The roof and rear window of a toy coupe slide 5 mm on the body beneath, backward and up at 25 degrees, and must stay wherever they are left. The datum is the centre of the body's blade, on the centre plane: 6 mm long along the slide, 3 thick, between cheeks 6.2 mm apart, and open toward the rear for fitting. Four ramps, 1.5 mm wide, run parallel to the slide: two start 12.5 mm forward and 1.3 up, 7.7 mm to each side, and are 7.7 long; two start 17.1 back and 5.4 down, 6.2 to each side, and are 8.4 long. In front of each of the first two the body rises to 4.7 above the datum. Neighbouring panels end 16.5 mm forward, 18.5 to each side and 21.7 back, where a notch 27 mm wide goes on, narrowing to a round end at 41.9. The rear panel, which has this notch, is swung clear before the roof slides. A child may press with 20 N. The top may be 15 mm above the datum, and 100,000 are made a year.

Two jobs are kept apart here: a fork gives the slide its friction, and ribs take the push. With 20 N on a thin tine the grip would soon be lost, so four ribs 1.2 mm thick stand 0.1 mm over the ramps in every position, and land on them when the roof is pressed.

The fork has one spring tine, 1.4 mm thick where it grips and 1.2 at its root, and one stiff tine of 2.8. The spring tine stands 0.15 mm into the blade. A barb of 0.6 mm on it catches the blade's end when the roof is drawn out, and the fork's root stops it when shut. The fork is 5.7 mm wide at its root, to run between the cheeks.

The panel is one ABS moulding with a 1.5 mm wall, from 0.2 mm behind the front panels to the tip of a tongue that fills the notch with a small gap all round. It parts inside its wall. One side slide forms the fork's slot and another, from the front, the wedge above the fork. The rear window is sunk 0.25 mm, and a small aerial stands on the roof.

CAD program (FreeCAD, mm):

```python
"""Roof and rear window. x runs from the car's nose to its tail, y across, z up from the road; the brief's datum lies at (100.5, 0, 39.5)."""

import math
import FreeCAD as App
import Part
from FreeCAD import Vector


def across(half):
    """An outline that is alike on both sides of its level axis, from one half."""
    return [*half, *((a, -b, *radius) for a, b, *radius in half[::-1] if b)]


SLIGHT = 0.6
WALL = 1.5
SEAM_DEPTH = 0.25
GAP, PLAY = 0.2, 0.1  # between panels and beside running faces; round a spigot or journal
LEAD_IN = 0.3  # chamfer of pins and bores
CLEAR = 60  # a cut that goes right through
TIGHT = 0.15  # of each jaw, tine, prong or half of a peg
ROOF_SEAM, CHEST_SEAM = 84, 122.2  # x of the seams: front panels to roof, and roof to rear panel
CAR_Y, CAR_Z = -22.5, 37.5  # taken off the first two values of BLADE, they give z and x of the datum
ROOF_TRAVEL, ROOF_SLANT = 5, 65  # the roof slides backward and up, at this angle from upright
CABIN_ROWS = [
    (42, (27.5, 17), (26.8, 22.4), (25.6, 24.0), 30.4),
    (52, (28.4, 21), (27.4, 28.8), (25.8, 30.5), 35.9),
    (62, (28.6, 25), (25.4, 35.3), (23.5, 37.0), 40.7),
    (72, (28.4, 28), (22.7, 40.7), (20.7, 42.3), 44.4),
    (82, (28.2, 29.5), (21.3, 43.3), (19.2, 44.8), 46.3),
    (92, (28.1, 30), (21.0, 43.6), (18.8, 45.1), 46.5),
    (102, (27.9, 30), (21.0, 42.6), (18.7, 44.1), 45.6),
    (112, (27.7, 30), (21.2, 40.8), (18.8, 42.2), 43.7),
    (122, (27.2, 29.5), (21.3, 38.3), (18.9, 39.6), 40.9),
    (132, (26.1, 28), (20.7, 34.6), (18.2, 35.9), 37.8),
    (142, (24.0, 24.5), (19.5, 30.0), (17.0, 31.4), 34.5),
    (152, (21.0, 20), (17.5, 25.0), (15.0, 26.4), 30.8),
]
BLADE, BLADE_SIZE = (17, 138), (6, 3, 6)  # the roof slides on it: its centre, from which CAR_Y and CAR_Z are taken off; length along the slide, thickness, width
RAMPS = [(7.7, (88, 40.8), 7.7), (6.2, (117.6, 34.1), 8.4)]  # y of its middle, its lower end, its length
RAMP_RIB = 1.2
SUNK = 0.6
MID_WALL = 1.15
ROOF_HALF = 18.3
TONGUE = [(CHEST_SEAM - GAP, 13.2), (128.1, 10.9), (133.9, 8.7), (142.1, 4.8, 5.5), (142.1, 0)]
REAR_WINDOW = [(112.6, 0), (112.6, 14.6, 2), (120.8, 15.4), (120.8, 12.2), (127.8, 9.5), (133.4, 7.4), (140.6, 3.9, 4), (140.6, 0)]
TONGUE_TAB = ([(139.6, 34.2), (140.4, 30.9), (143, 30.9), (141.9, 33.6)], 2.6)  # outline, width
AERIAL = ((100.4, 0), (2, 1.6), 46.8)
FORK_WALL, FORK_TIP, FORK_BACK = (1.25, 2.8), 2, 107  # of the fork that slides on the blade: its spring tine and its stiff one, the lead-in, x of its root
FORK_BARB = 0.6  # of the spring tine
FORK_PAD = [(ROOF_SEAM + GAP, 44.75), (FORK_BACK, 44.1)]  # under the roof, with draft for the slide that forms the fork's top


def outline(corners):
    """A face through corners, each with the radius of its fillet if it has one."""
    points = [Vector(*corner[:2]) for corner in corners]
    ends, arcs = [], []
    for k, corner in enumerate(corners):
        here = points[k]
        if len(corner) == 2:
            ends.append((here, here))
            arcs.append(None)
            continue
        radius = corner[2]
        back = (points[k - 1] - here).normalize()
        on = (points[(k + 1) % len(points)] - here).normalize()
        half = back.getAngle(on) / 2
        start, end = here + back * (radius / math.tan(half)), here + on * (radius / math.tan(half))
        middle = here + (back + on).normalize() * (radius / math.sin(half) - radius)
        ends.append((start, end))
        arcs.append(Part.Arc(start, middle, end).toShape())
    edges = []
    for k, arc in enumerate(arcs):
        if arc:
            edges.append(arc)
        edges.append(Part.makeLine(ends[k][1], ends[(k + 1) % len(ends)][0]))
    return Part.Face(Part.Wire(edges))


def span(width, middle=0):
    return middle - width / 2, middle + width / 2


def polar(centre, radius, angle):
    return centre[0] + radius * math.cos(math.radians(angle)), centre[1] + radius * math.sin(math.radians(angle))


def belt(*circles):
    """A wire round two circles, each a centre and a radius."""
    (a, ra), (b, rb) = circles
    way, spread = math.degrees(math.atan2(b[1] - a[1], b[0] - a[0])), math.degrees(math.acos((ra - rb) / math.dist(a, b)))
    first = [Vector(*polar(a, ra, angle)) for angle in (way + spread, way + 180, way - spread)]
    second = [Vector(*polar(b, rb, angle)) for angle in (way - spread, way, way + spread)]
    return Part.Wire([
        Part.Arc(*first).toShape(),
        Part.makeLine(first[2], second[0]),
        Part.Arc(*second).toShape(),
        Part.makeLine(second[2], first[0]),
    ])


def prism(axis, shape, start, end):
    """A face or an outline across the y or z axis, extruded from start to end."""
    face = outline(shape) if isinstance(shape, list) else shape
    if axis == "y":
        upright = App.Placement(Vector(0, start, 0), App.Rotation(Vector(1, 0, 0), 90))
        return face.transformed(upright.toMatrix()).extrude(Vector(0, end - start, 0))
    return face.translated(Vector(0, 0, start)).extrude(Vector(0, 0, end - start))


def drafted_block(along, wide, bottom, top, level):
    """A block that widens upward by SLIGHT on each side, and measures along by wide at level."""
    low, high = ((z - level) * math.tan(math.radians(SLIGHT)) for z in (bottom, top))
    (x0, x1), (y0, y1) = along, wide
    block = Part.makeWedge(x0 - low, bottom, -y1 - low, -y1 - high, x0 - high,
                           x1 + low, top, -y0 + low, -y0 + high, x1 + high)
    return block.rotated(Vector(0, 0, 0), Vector(1, 0, 0), 90)


def sunk(rows, depth):
    """Rows of (station, points from the rim to the centre line), moved depth under the surface through them."""
    rows, out = [(at, [Vector(*p) for p in points]) for at, points in rows], []
    for k, (at, points) in enumerate(rows):
        (at0, before), (at1, after) = rows[max(k - 1, 0)], rows[min(k + 1, len(rows) - 1)]
        ways = [(b - a).normalize() for a, b in zip(points, points[1:])]
        ways = [ways[0], *((a + b).normalize() for a, b in zip(ways, ways[1:])), Vector(-1, 0, 0)]
        normals = [Vector(way.y, -way.x, 0) for way in ways]
        slopes = [n.dot(b - a) / (at1 - at0) for n, a, b in zip(normals, before, after)]
        out.append((at, [p - n * (depth * math.hypot(1, s)) for p, n, s in zip(points, normals, slopes)]))
    return out


def section(points, creases, steps):
    """A closed section, alike on both sides of y = 0: curves from crease to crease, and a straight line between its ends."""
    points, steps = [*points, *(Vector(p.x, -p.y, p.z) for p in points[-2::-1])], [*steps, *steps[::-1]]
    last = len(points) - 1
    ends = [0, *creases, *(last - c for c in creases[::-1]), last]
    edges = []
    for a, b in zip(ends, ends[1:]):
        if b == a + 1:
            edges.append(Part.makeLine(points[a], points[b]))
        else:
            curve = Part.BSplineCurve()
            curve.interpolate(Points=points[a:b + 1], Parameters=[float(sum(steps[a:k])) for k in range(a, b + 1)])
            edges.append(curve.toShape())
    return Part.Wire([*edges, Part.makeLine(points[-1], points[0])])


def chords(points):
    return [math.dist(a, b) for a, b in zip(points, points[1:])]


def cabin(depth=0.0):
    """Windscreen, roof, side glass and rear window, depth under the skin."""
    rows = [(x, [(foot[0], foot[1] - depth), ((foot[0] + rail[0]) / 2 + 0.3, (foot[1] + rail[1]) / 2), rail, edge,
                 (edge[0] / 2, middle - (middle - edge[1]) / 4), (0, middle)]) for x, foot, rail, edge, middle in CABIN_ROWS]
    steps = chords(rows[4][1])
    sections = [section([Vector(x, p.x, p.y) for p in points], [2, 3], steps) for x, points in sunk(rows, depth)]
    return Part.makeLoft(sections, True, False, False, 8)


def ramp_end(foot, length):
    return polar(foot, length, 90 - ROOF_SLANT)


def fork_plan():
    """The width of the roof's fork, with draft."""
    return drafted_block((0, FORK_BACK), span(BLADE_SIZE[2] - GAP), 25, 50, 50)


length, thickness, _ = BLADE_SIZE
blade = App.Placement(Vector(BLADE[1] - CAR_Z, BLADE[0] - CAR_Y, 0), App.Rotation(Vector(0, 0, 1), 90 - ROOF_SLANT))
lining = cabin(MID_WALL)

roof = cabin()
roof = roof.cut(prism("z", across(REAR_WINDOW), 30, 50).cut(cabin(SEAM_DEPTH)))
(x, y), (long, wide), top = AERIAL
inset = 2 * math.tan(math.radians(8))
aerial = Part.makeLoft([
    belt(((x - long / 2, y), wide / 4 - d), ((x + long / 2, y), wide / 2 - d)).translated(Vector(0, 0, z))
    for d, z in ((0, top - 2), (inset, top))
], True, True)
roof = roof.fuse(aerial)
roof = roof.cut(cabin(WALL))
roof = roof.common(prism("z", across([(ROOF_SEAM + GAP, 0), (ROOF_SEAM + GAP, ROOF_HALF), (CHEST_SEAM - GAP, ROOF_HALF), *TONGUE]), 30, 50))

# The fork that grips the body's blade: its root stops the shut roof, and the barb of its spring tine the open one
face, root, barb = thickness / 2, length / 2, -length / 2 - ROOF_TRAVEL
(above, below), grip, tip = (face + wall for wall in FORK_WALL), face - TIGHT, barb - FORK_TIP
fork = outline([(tip, above), (root - 1, above, 1), (root + 1, 7), (root + 6, 7), (root + 6, -below), (barb, -below), (tip, -below + 1)])
slot = outline([(tip, face + GAP), (barb - 0.4, grip - FORK_BARB), (barb, grip - FORK_BARB), (barb, grip), (-root, grip), (root, face + PLAY, face - GAP),
                (root, -face, face - GAP), (barb, -face), (tip, -face - 2 * LEAD_IN)])
fork, slot = (prism("y", shape.transformed(blade.toMatrix()), *span(CLEAR)) for shape in (fork, slot))
fork_pad = prism("y", [*FORK_PAD, (FORK_BACK, 50), (FORK_PAD[0][0], 50)], *span(CLEAR))
parts = [fork.cut(slot).fuse(fork_pad).common(fork_plan()).common(lining)]

# Four ribs, which stand just over the body's ramps wherever the roof is, and land on them when it is pressed
for middle, (x, z), reach in RAMPS:
    start = polar((x, z + PLAY), 2 * GAP, 90 - ROOF_SLANT)
    side = prism("y", [start, ramp_end(start, 2 * reach), (start[0] - GAP, 50)], *span(CLEAR))
    for way in (1, -1):
        rib = drafted_block((0, CHEST_SEAM + 20), span(RAMP_RIB, way * middle), z, 50, z)
        parts.append(side.common(rib).common(lining))
parts.append(prism("y", TONGUE_TAB[0], *span(TONGUE_TAB[1])).common(cabin(SUNK)))

result = roof.multiFuse(parts).removeSplitter()
Part.show(result)
```
